- Anchors the cord that bends a prosthetic thumb, and sets its length from outside.
- Cord: braided, 0.8 mm thick, pulled with 120 N. It comes up from below on the screw's axis and ends in a stopper knot about 2.6 mm across and 3 mm long. The cord must not chafe, and the knot must not stand out.
- Seat: an M5 x 0.8 threaded insert, 6 mm long. Below it a 5.3 mm well goes 2.7 mm deeper; the thumb's skin lies about 1.9 mm above it.
- Adjustment: 1.5 mm each way, with a plain screwdriver, without leaving the skin or touching the well's floor.
- Indoors, touched by hands. 100 a year.

A cord pulling along the axis of its own adjuster needs a hollow screw, and one this small is turned from 303 stainless. Only the screwdriver slot is milled.

It is 7 mm long. Set in the middle, it stands 0.3 mm above the insert and 0.7 mm below it. That leaves 2 mm to the well's floor and about 1.6 mm to the skin, so 1.5 mm of travel fits both ways. It draws up against nothing, so a drop of threadlocker on its thread, weak enough for the screwdriver to break, keeps the setting; each adjustment needs a fresh drop.

The cord rises through a 1 mm bore, which opens to 1.6 mm at the bottom; its edges are polished against chafing. The knot lies in a cup 3 mm across and 3.8 mm deep, whose coned floor centres it. About 0.5 mm of metal remains between cup and thread root.

The slot is 1.2 mm wide and only 1 mm deep, so the blade passes above the knot. Blackening makes the screw less visible in the thumb.

The part in FreeCAD (millimetres):

```python
"""Tendon screw. The edges of its bore are polished round."""

import FreeCAD as App
import Part
from FreeCAD import Vector

Z = Vector(0, 0, 1)
LEAD_IN = 0.3
ADJUSTER_D = 5
ADJUSTER_L = 7
ADJUSTER_BORE = 1
ADJUSTER_CUP = (3, 3.8)
ADJUSTER_SLOT = (1.2, 1)


def spin(corners):
    """Revolves an anticlockwise profile of (radius, z) about z."""
    points = [Vector(r, 0, z) for r, z in corners]
    return Part.Face(Part.makePolygon(points + points[:1])).revolve(Vector(0, 0, 0), Z, 360)


ADJUSTER_PROFILE = [(ADJUSTER_D / 2 - 0.5, -ADJUSTER_L), (ADJUSTER_D / 2, 0.5 - ADJUSTER_L), (ADJUSTER_D / 2, -LEAD_IN), (ADJUSTER_D / 2 - LEAD_IN, 0)]

screw = spin([(0, -ADJUSTER_L), *ADJUSTER_PROFILE, (0, 0)])

# Cup with a drill's point
cup_d, cup_depth = ADJUSTER_CUP
screw = screw.cut(spin([(0, -cup_depth - 0.3 * cup_d), (cup_d / 2, -cup_depth), (cup_d / 2, 0.01), (0, 0.01)]))

# Bore with a 90 degree mouth at the bottom
bottom = Vector(0, 0, -ADJUSTER_L)
screw = screw.cut(Part.makeCylinder(ADJUSTER_BORE / 2, ADJUSTER_L, bottom))
screw = screw.cut(Part.makeCone(ADJUSTER_BORE / 2 + LEAD_IN, ADJUSTER_BORE / 2, LEAD_IN, bottom))

# Screwdriver slot
slot_w, slot_depth = ADJUSTER_SLOT
slot_l = ADJUSTER_D + 1
screw = screw.cut(Part.makeBox(slot_w, slot_l, slot_depth, Vector(-slot_w / 2, -slot_l / 2, -slot_depth)))

result = screw.removeSplitter()
Part.show(result)
```
